- Closes the terminal box on the back of a stepper motor; removed for cable changes.
- Datum: the box's rim, 85 mm square, corners relieved from (42.5, 26.6) to (29.4, 29.4), wall about 3 mm. At each cover screw a boss reaches 5.4 mm inboard.
- Four M3 × 8 screws on 46.8 × 77 mm go into blind threads 7 mm deep. Heads are 5.6 mm across and 2.4 mm high, two of them on 0.5 mm contact washers. None may stand above the cover's outer face.
- A self-adhesive foam gasket, 1.2 mm thick, lies between cover and rim and wants a gap of 0.8 mm, whoever tightens the screws.
- The cover must find its place on the box by itself. The opening is 79 mm across the flats and clear for 3 mm below the rim.
- Outer face at most 7 mm above the rim.
- Hosed water, IP56. 20,000 a year, with as little machining as possible.

To leave out machining, every surface must be good enough as it comes from the die. Foam forgives a cast face, so A380 is die cast to size, screw holes included, with drafts of 2 and 3 degrees.

The gap must not depend on the fitter. Four feet, 0.8 mm high, stand under the screws and meet the rim directly; the screws clamp the feet, not the foam.

The body is 4.7 mm thick, which puts the outer face 5.5 mm above the rim. Scallops 3 mm deep sink the screws: head and washer are 2.9 mm together. Under each head 2.5 mm of metal remains, foot included, so an M3 × 8 still has at least 5 mm of thread and does not bottom.

A round lip, 78 mm across and 3 mm deep, centres the cover in the 79 mm opening, to within 0.5 mm. It does not stop the cover from turning, so the cover finds its centre by itself but not its angle. That need is missed: as drawn, the fitter has to line up the holes. Two noses must be cast onto the lip, reaching into the opening's two corners on a side without bosses and ending 0.4 mm short of the walls there. They stop the turning after about 1 degree, and if the cover is put on a quarter turn off, they strike the bosses. Inside the lip the face is recessed, which brings the wall down to 2.5 mm and saves metal.

The part in FreeCAD (millimetres):

```python
"""Cover. z = 0 is its underside, 0.8 mm above the box's rim, and z points outward; BOX_RIM and LENGTH count from the motor's flange face."""

import math
import FreeCAD as App
import Part
from FreeCAD import Vector

BODY = 85
RELIEF_START = 26.6  # where a relief leaves the flat side
RELIEF_ROOT = 29.4
EAR_R = 4.5
RELIEF_R = 6
DRAFT_IN = 3  # degrees, on all but the outer wall
BOX_RIM = 135
LENGTH = 140.5
LEAD_IN = 0.5  # chamfer on the lip's edge
GASKET_GAP = 0.8
COVER_FOOT_R = 2.6
COVER_LIP_D = 78
M3_CLEAR = 3.4
COVER_SCREW_PITCH = (46.8, 77)
SCALLOP_R = 3.6
SCALLOP_DEPTH = 3
COVER_WALL = 2.5
COVER_LIP_H = 3
COVER_LIP_T = 1.7
COVER_T = LENGTH - BOX_RIM - GASKET_GAP


def turned(point, angle):
    """A point of the XY plane, turned about the axis."""
    c, s = math.cos(math.radians(angle)), math.sin(math.radians(angle))
    return point[0] * c - point[1] * s, point[0] * s + point[1] * c


def lean(depth, angle):
    return depth * math.tan(math.radians(angle))


def body_corners():
    """The body's section as corners (x, y, radius), counter-clockwise."""
    quarter = [((BODY / 2, RELIEF_START), EAR_R), ((RELIEF_ROOT, RELIEF_ROOT), RELIEF_R), ((RELIEF_START, BODY / 2), EAR_R)]
    return [(*turned(point, 90 * k), r) for k in range(4) for point, r in quarter]


def rounded_polygon(points, z, inset=0):
    """A wire at height z through counter-clockwise corners (x, y, radius), moved inward by inset."""
    arcs = []
    for i, (x, y, r) in enumerate(points):
        before, after = points[i - 1], points[(i + 1) % len(points)]
        corner = Vector(x, y, z)
        back = (Vector(before[0], before[1], z) - corner).normalize()
        ahead = (Vector(after[0], after[1], z) - corner).normalize()
        half = back.getAngle(ahead) / 2
        middle = (back + ahead).normalize()
        centre = corner + middle * (r / math.sin(half))
        tangent = r / math.tan(half)
        # The arc keeps its centre; an outer corner's radius shrinks, an inner corner's grows
        convex = ahead.cross(back).z > 0
        scale = (r - inset if convex else r + inset) / r
        ends = (corner + back * tangent, centre - middle * r, corner + ahead * tangent)
        arcs.append([centre + (p - centre) * scale for p in ends])
    edges = []
    for i, arc in enumerate(arcs):
        edges.append(Part.Arc(*arc).toShape())
        edges.append(Part.LineSegment(arc[2], arcs[(i + 1) % len(arcs)][0]).toShape())
    return Part.Wire(edges)


def drafted(points, z, height, draft, inset=0):
    """A solid from z over height, its section shrinking by the draft angle."""
    start = rounded_polygon(points, z, inset)
    end = rounded_polygon(points, z + height, inset + lean(abs(height), draft))
    return Part.makeLoft([start, end], True, True)


def grid(pitch_x, pitch_y):
    return [(i * pitch_x / 2, j * pitch_y / 2) for i in (-1, 1) for j in (-1, 1)]


def screw_corners(reach):
    """The four corners round the cover's screws, from so far inboard of them outward."""
    h, r = 2 * reach, reach - 0.1
    return [
        [(x - h, y - h, r), (x + h, y - h, r), (x + h, y + h, r), (x - h, y + h, r)]
        for x, y in grid(*(pitch + 2 * reach for pitch in COVER_SCREW_PITCH))
    ]


def near_scallop_mouth(edge):
    """True for the two upright edges where a scallop runs out into the cover's rim."""
    x, y = abs(edge.CenterOfMass.x), abs(edge.CenterOfMass.y)
    sx, sy = (pitch / 2 for pitch in COVER_SCREW_PITCH)
    return (y > sy + 2 and x < sx) or (x > sx + 2 and sy - SCALLOP_R - 1 < y < sy - 2)


lip, ear = COVER_LIP_D / 2, COVER_T - SCALLOP_DEPTH
cover = drafted(body_corners(), 0, COVER_T, 2, 0.1)

# Scallops for the screw heads
for corners in screw_corners(SCALLOP_R):
    cover = cover.cut(drafted(corners, ear, SCALLOP_DEPTH, -DRAFT_IN))
mouths = [
    e for e in cover.Edges
    if ear + 0.5 < e.CenterOfMass.z < COVER_T - 0.5 and e.BoundBox.ZLength > 2 and near_scallop_mouth(e)
]
cover = cover.makeFillet(1, mouths)
cover = cover.makeFillet(0.6, [e for e in cover.Edges if e.CenterOfMass.z > COVER_T - 0.001])

# Lip that centres in the housing, and the recess inside it
cover = cover.fuse(
    Part.makeCone(lip - lean(COVER_LIP_H, DRAFT_IN), lip, COVER_LIP_H, Vector(0, 0, -COVER_LIP_H))
).removeSplitter()
cover = cover.makeChamfer(LEAD_IN, [e for e in cover.Edges if e.CenterOfMass.z < -COVER_LIP_H + 0.001])
cover = cover.makeFillet(
    0.5, [e for e in cover.Edges if isinstance(e.Curve, Part.Circle) and abs(e.Curve.Radius - lip) < 0.001]
)
inner, roof = lip - COVER_LIP_T, COVER_T - COVER_WALL
recess = Part.makeCone(
    inner, inner - lean(COVER_LIP_H + roof, DRAFT_IN), COVER_LIP_H + roof, Vector(0, 0, -COVER_LIP_H)
)
recess = recess.makeFillet(1, [e for e in recess.Edges if e.CenterOfMass.z > roof - 0.001])
cover = cover.cut(recess)

# Feet that the screws clamp onto the housing's rim; they set the gasket's squeeze
foot_limit = drafted(body_corners(), 0, -GASKET_GAP, DRAFT_IN, 0.2)
feet = [drafted(corners, 0, -GASKET_GAP, DRAFT_IN).common(foot_limit) for corners in screw_corners(COVER_FOOT_R)]
cover = cover.multiFuse(feet).removeSplitter()
for x, y in grid(*COVER_SCREW_PITCH):
    cover = cover.cut(
        Part.makeCone(
            M3_CLEAR / 2 + lean(ear + GASKET_GAP, DRAFT_IN), M3_CLEAR / 2, ear + GASKET_GAP, Vector(x, y, -GASKET_GAP)
        )
    )

result = cover
Part.show(result)
```
